Between a rifle optic's housing and its mount there is a 5.2 mm gap, which this block fills and through which it passes the recoil. Taking the front screw as datum, the housing's flat underside is 14 mm wide and runs from 8.5 mm ahead to 30.7 mm behind. A tongue 8 mm wide and 3 mm deep hangs from it along the centreline. Two M4 screws on that centreline, 16 mm apart, come up through a flat plate below, which runs from 9.8 mm ahead to 29.5 mm behind, and through the block into the tongue. Shots push the housing forward with 700 N, 19 mm above its flat. The joint is outdoors in all weather. Output is 1,500 a year.

Recoil tries to tip the housing over the front edge of its foot: 700 N × 19 mm = 13.3 N·m. A long foot keeps the screws' share small. With the front edge 8.5 mm ahead of the first screw, the rear screw takes 13,300 × 24.5/(8.5² + 24.5²), about 480 N, which an M4 carries easily. So the block runs the plate's full 39.3 mm and is 14 mm wide, like the housing's flat.

A groove 8.2 mm wide and 3.1 mm deep straddles the tongue. It stops the optic from turning on its screws, and the extra 0.1 mm of depth makes the flats bear, not the tongue. Below it 2.1 mm of metal remains. The screw holes are 4.5 mm, so sideways the groove alone locates.

It is milled from 6061-T6, tumbled and anodised. The lower outline has a 0.4 mm chamfer.

The part in OpenSCAD (millimetres):

```openscad
// Riser. x runs rearward, with the front screw at x = -12.5; z runs up from the plate below.

$fn = 96;

AXIS_Z = 44;
CORE_R = 19;
KEY_W = 8;  // tongue that locates the riser
KEY_H = 3;
MOUNT_X = [11, 27];
BOLT_X = 23.5;
BASE_TOP = 11.8;
SEAT_FRONT = -22.3;
SEAT_REAR = 17;
SEAT_HALF = 7;
SEAT_T = 5;
PLATE_T = 3;
RISER_Z = BASE_TOP + SEAT_T + PLATE_T;
MOUNT_HOLE = 4.5;
RISER_T = AXIS_Z - CORE_R - RISER_Z;
SEAM = 0.4;
CORNER_R = 0.5;
eps = 0.01;

// Block of the riser, with rounded corners and a chamfer around the bottom.
module seat_block() {
    hull()
        for (x = [SEAT_FRONT + CORNER_R, SEAT_REAR - CORNER_R],
             y = [-SEAT_HALF + CORNER_R, SEAT_HALF - CORNER_R])
            translate([x, y, 0]) {
                cylinder(h = SEAM, r1 = CORNER_R - SEAM, r2 = CORNER_R);
                translate([0, 0, SEAM])
                    cylinder(h = RISER_T - SEAM, r = CORNER_R);
            }
}

// Holes of the mount screws.
module mount_holes() {
    for (x = MOUNT_X)
        translate([x - BOLT_X, 0, -eps])
            cylinder(h = RISER_T + 2 * eps, d = MOUNT_HOLE);
}

module groove() {
    translate([-30, -(KEY_W + 0.2) / 2, RISER_T - KEY_H - 0.1])
        cube([60, KEY_W + 0.2, KEY_H + 0.1 + eps]);
}

module riser() {
    difference() {
        seat_block();
        mount_holes();
        groove();
    }
}

riser();
```
